Flight electronics ride in an aircraft's nose on four rubber isolators. Design the plate that carries them, 40 a year.

Datum: the middle of the isolators, which have M6 threads 105 mm ahead and behind, and 250 mm to each side. A frame stands 145 mm aft, another ends 335 mm ahead, and the bay is 750 mm wide. Two junction blocks stand out 59 mm from the frame aft, 270 mm above the isolators.

It carries three computer boards, each 100 × 80 mm on four press-in standoffs (4.2 mm shank, at ±45 × ±35 mm), under a cover with a 2.5 mm flange and two M4 × 8 screws 114 mm apart. Nine boxes have two M4 threads underneath, 44 mm apart: two converters and a battery, 150 × 90; two radios and two navigation units, 90 × 56; a transponder and a recorder, 90 × 50. The boxes weigh 5.8 kg together.

The loaded plate goes in and out as one unit. A hard landing is 2.5 g.

The unit must be built on the bench and lifted out whole, so everything sits on one flat plate: 400 × 600 mm, 6 mm thick, cut from aluminium 6061-T6 with 15 mm corners.

There is little room aft and plenty ahead, so the plate reaches 130 mm behind the isolators' middle and 270 mm ahead of it. The converters and the battery, the heaviest boxes, stand on the isolators' middle line. The three computers and the navigation units form a second row in front.

Landing load is small. The boxes' 5.8 kg, the plate's own 3.9 kg and about 0.4 kg of computers make 10.1 kg × 2.5 × 9.81 = 248 N. Even if all of it sat midway across the 500 mm between the isolators, the plate would bend with 31 N·m, which is 13 MPa; the alloy yields at about 240 MPa. The thickness follows from the threads instead. The covers' M4 screws get 5.5 mm of thread, and the standoffs get a firm press fit.

The boxes are screwed from below through 4.5 mm holes while the plate is on the bench. The isolators' screws go in from above through 6.6 mm holes, so they can be reached in the aircraft. The junction blocks overhang the plate's rear edge by 44 mm, so it is first moved 50 mm ahead, where 65 mm are free, and then lifted out.

The model, in CadQuery:

```python
"""Avionics tray. x runs aft from the plate's middle, which lies 70 mm ahead of the isolators' middle; z = 0 is its underside."""

import cadquery as cq

CLEAR = {3: 3.4, 4: 4.5, 5: 5.5, 6: 6.6, 8: 9, 10: 11, 12: 13.5}


def corners_of(x, y):
    return [(-x, -y), (x, -y), (x, y), (-x, y)]


STANDOFF = (4.2, 10)
TWO_SCREWS = ((-22, 0), (22, 0))
SHELF_X = 2750
ISOLATORS = corners_of(105, 250)
TRAY, TRAY_X = (400, 600, 6), 2680
COMPUTER_SCREWS = corners_of(45, 35)
COMPUTER_AT = [(-120, y) for y in (-150, 0, 150)]
COMPUTER_HOOD_SCREWS = ((0, -57), (0, 57))
AVIONICS = {"DC converter": ((150, 90, 44), [(70, -165), (70, 165)]), "Backup battery": ((150, 90, 90), [(70, 0)]), "Radio": ((90, 56, 30), [(70, -250), (70, 250)]),
            "Transponder": ((90, 50, 30), [(70, -83)]), "Recorder": ((90, 50, 30), [(70, 83)]), "Navigation unit": ((90, 56, 40), [(-120, -255), (-120, 255)])}


def spread(places, spots):
    """The spots repeated about each place."""
    return [(x + dx, y + dy) for x, y in places for dx, dy in spots]


def make_tray():
    avionics_at = [spot for _, spots in AVIONICS.values() for spot in spots]
    return (
        cq.Workplane("XY")
        .box(*TRAY, centered=(True, True, False))
        .edges("|Z").fillet(15)
        .faces(">Z").workplane(origin=(0, 0, 0))
        .pushPoints(spread([(SHELF_X - TRAY_X, 0)], ISOLATORS)).hole(CLEAR[6])
        .pushPoints(spread(avionics_at, TWO_SCREWS)).hole(CLEAR[4])
        .pushPoints(spread(COMPUTER_AT, COMPUTER_SCREWS)).hole(STANDOFF[0])
        .pushPoints(spread(COMPUTER_AT, COMPUTER_HOOD_SCREWS)).hole(4)
    )


result = make_tray()
```
